This latch keeps the barn doors on a spotlight, even with the lamp upside down, when their 12 N rests on it. It must open by thumb, in two deliberate motions: 3.5 mm sideways (toward −x), then a 45° lift.

Origin on the pin, midway between the bracket's lugs; y rearward, z outward.
- Pin sleeve: 5 mm across, 41 mm between lugs. Bracket floor at z −9; screw heads at x ±9.5, y −1 reach z −6.8.
- Bracket tabs at y 12.5 to 14: a ledge, x −11.3 to −4, top z 1.1; a stop, x −18.5 to −14.6, top z 4.
- Doors: a collar whose outside lies at z −10, with a flange up to z −3.6 at y −42 to −43.6; a ring starts at y −50.
- On the sleeve: a compression spring from the −x lug, and a closing spring 7.6 mm across, x −4.5 to 5.1, one leg under the latch's tail.

2,000 a year.

Hook, heel, thumb grip and spring room in one small part call for a die casting: A380, hollow from below, with walls of about 2.2 mm. It parts 2.5 mm above the pin; the 5.2 mm bore is drilled and kept free of powder coat.

The nose is 22 mm wide and reaches 47.8 mm forward. Its lip drops between flange and ring to the collar's surface, 6.4 mm below the flange's rim.

A heel 2.6 mm thick lies 0.4 mm above the ledge and stops the lift after about 1.4 mm at the nose. Slid 3.5 mm, it meets the stop and clears the ledge by 0.6 mm. The doors' 12 N on the lip becomes 12 × 47 / 13.3 = 42 N at the heel, about 17 MPa at its root.

The cheeks round the pin have a radius of 6.3 mm: 3.7 mm of metal round the bore, and just clear of the screw heads. Their rear corners stop the lift on the bracket. A raised loop at one side gives the thumb its hold for both motions.

The model, in CadQuery:

```python
"""Latch."""

from math import cos, radians, sin, tan
import cadquery as cq

DRAFT = 1.5
PAD_R = 122
BRACKET_W = 44
BRACKET_T = 1.52
PIN_Z = 132.5
SLEEVE_L = BRACKET_W - 2 * BRACKET_T
LATCH_HOLE = 5.2
LATCH_X, NOSE_W, LATCH_REAR, LATCH_STEP, LATCH_NOSE = (-11, SLEEVE_L / 2), 22, 10.5, -19, -47.8
LATCH_TOP, LATCH_PARTING, LATCH_WALL, LATCH_RECESS, CHEEK_DEPTH = 7, 2.5, 2.2, 3, 4.8
CHEEK_R = 6.3
LOOP_X, LOOP_W, LOOP_Y, LOOP_L, LOOP_TOP = 13.75, 5.5, -7, 23, 14.5
LATCH_LIFT = 45
HEEL_Y, HEEL_W, HEEL_Z, HEEL_TOP = 15.5, 2.6, 1.5, 5.5
BASE_Z = PAD_R + BRACKET_T - PIN_Z
RING_BORE = 242
ANGLE_T = 1.5


def block(x, y, z, size, height, taper=DRAFT):
    """A drafted rib or pocket that stands on a rectangle."""
    return cq.Workplane("XY", origin=(x, y, z)).rect(*size).extrude(height, taper=taper)


def prism(outline, z, height):
    """An outline at z, drawn up or down; it narrows by the draft."""
    return cq.Workplane("XY", origin=(0, 0, z)).polyline(outline).close().extrude(height, taper=DRAFT)


def latch_room():
    """What the core forms of the latch: its hollow underside, and the window of its thumb loop."""
    near, far, nose = LATCH_X[0] + LATCH_WALL, LATCH_X[1] - LATCH_WALL, NOSE_W / 2 - LATCH_WALL
    step, front, roof = LATCH_STEP + LATCH_WALL, LATCH_NOSE + 2.8, LATCH_TOP - LATCH_WALL
    side = (
        cq.Workplane("YZ")
        .polyline([(front - 1, -7), (LATCH_REAR + 1, -7), (LATCH_REAR + 1, 1.2), (1, roof), (step + 2.5, roof),
                   (step + 2, roof - LATCH_RECESS), (front - 1, roof - LATCH_RECESS)])
        .close()
        .extrude(BRACKET_W, both=True)
    )
    return (
        prism([(near, front), (nose, front), (nose, step), (far, step), (far, HEEL_Y), (near, HEEL_Y)], -7, 13)
        .intersect(side)
        .union(block(LOOP_X, LOOP_Y + 0.5, 0, (LOOP_W + 1, LOOP_L - 6), LOOP_TOP - LATCH_WALL, taper=2))
    )


def latch_casting():
    """The pin is the x axis. The lip drops over the collar's flange; the cheeks' rear corners stop the lift on the bracket."""
    near, far = LATCH_X
    plan = [(near, LATCH_NOSE), (NOSE_W / 2, LATCH_NOSE), (NOSE_W / 2, LATCH_STEP), (far, LATCH_STEP), (far, LATCH_REAR), (near, LATCH_REAR)]
    arm = [(near, LATCH_NOSE), (NOSE_W / 2, LATCH_NOSE), (NOSE_W / 2, LATCH_REAR), (near, LATCH_REAR)]
    body = [(near, LATCH_STEP), (far, LATCH_STEP), (far, LATCH_REAR), (near, LATCH_REAR)]
    heel = [(near, 0), (near + HEEL_W, 0), (near + HEEL_W, HEEL_Y), (near, HEEL_Y)]
    lip, lift = RING_BORE / 2 + ANGLE_T - PIN_Z, radians(LATCH_LIFT)
    stop = (BASE_Z + LATCH_REAR * sin(lift)) / cos(lift)
    side = (
        cq.Workplane("YZ")
        .polyline([(LATCH_NOSE - 1, lip), (LATCH_NOSE + 2, lip), (LATCH_NOSE + 2.3, -0.5), (-5, -CHEEK_DEPTH), (2, -CHEEK_DEPTH), (LATCH_REAR, stop),
                   (LATCH_REAR + 1, 3.4), (1, LATCH_TOP), (LATCH_NOSE - 1, LATCH_TOP)])
        .close()
        .extrude(BRACKET_W, both=True)
        .union(cq.Workplane("YZ").circle(CHEEK_R).extrude(BRACKET_W, both=True))
    )
    # the recess in the nose's top widens upwards
    flare = 2 * 4 * tan(radians(5))
    recess = block(0, (LATCH_STEP + LATCH_NOSE) / 2 + 2, LATCH_TOP - LATCH_RECESS + 4,
                   (NOSE_W - 5 + flare, LATCH_STEP - LATCH_NOSE - 1 + flare), -4, taper=5)
    return (
        prism(plan, LATCH_PARTING, 6)
        .union(prism(arm, LATCH_PARTING, -15).union(prism(body, LATCH_PARTING, -15)))
        .intersect(side)
        .union(block(LOOP_X, LOOP_Y, LATCH_PARTING, (LOOP_W + 0.5, LOOP_L), LOOP_TOP - LATCH_PARTING))
        .cut(latch_room())
        .union(prism(heel, LATCH_PARTING, HEEL_TOP - LATCH_PARTING))
        .union(prism(heel, LATCH_PARTING, HEEL_Z - LATCH_PARTING))
        .cut(recess)
    )


pin_hole = cq.Workplane("YZ").circle(LATCH_HOLE / 2).extrude(BRACKET_W, both=True)

result = latch_casting().cut(pin_hole)
```
